- Carries the valve box on the tool of an air-operated manipulator, about 4 kg with its contents.
- Datum: centre of the box's back; x toward the tool's post, y up.
- Box back: 190 mm wide and 240 mm high. The part should not show beyond it.
- Box fixings: four M5 countersunk screws at x = ±29, y = ±106. They reach 5 mm beyond the box's back.
- Air tubes leave the box at the centre through a grommet for a 30 mm hole.
- Two horizontal arms, 6 mm thick, come from the post and end on this part from x = 13 to 83, at y = -85 to -79 and y = 35 to 41.
- The operator moves the tool by hand all day.
- 100 a year, indoors.

The weight is small, so the outline follows from where the box and the arms are held. One flat piece of 5 mm S235, cut by laser and welded to the arms, is enough. The screws reach just through it and have one diameter of thread.

Toward the post the plate runs out to x = 86, from y = -92 to 48. Both arms can then be welded along their full 70 mm. Nothing is held on the other side except the box's screws, so the plate stops at x = -40, 11 mm beyond them. Above and below, it narrows to the same width and ends at y = ±115, which keeps it behind the box.

The 30 mm hole in the middle takes the grommet, so that the tubes don't rub on a cut edge. Outer corners have a 6 mm radius, since hands come near them.

CAD program (build123d, mm):

```python
"""Box plate. The arms are welded to the face at z = 0; the box's back lies on the face at z = 5."""

from functools import cache
from build123d import *

GROMMET_D = 30                                  # holes that tubes pass
BOX_PLATE_T = 5
BOX_MOUNTS = [(x, y) for x in (-29, 29) for y in (-106, 106)]


def outline(*corners, on=Plane.XY):
    """A sketch through corners (x, y) or (x, y, radius)."""
    with BuildSketch(on) as sketch:
        Polygon(*[c[:2] for c in corners], align=None)
        for x, y, radius in [c for c in corners if len(c) == 3]:
            fillet(sketch.vertices().sort_by_distance((x, y, 0))[0], radius)
    return sketch.sketch


def holes(d, *points):
    with Locations(*points):
        Hole(d / 2)


@cache
def make_box_plate():
    with BuildPart() as piece:
        extrude(outline((-40, -115, 6), (40, -115, 6), (86, -92, 6), (86, 48, 6), (40, 115, 6), (-40, 115, 6)), BOX_PLATE_T)
        holes(GROMMET_D, (0, 0))
        holes(5, *BOX_MOUNTS)
    return piece.part


result = make_box_plate()
```
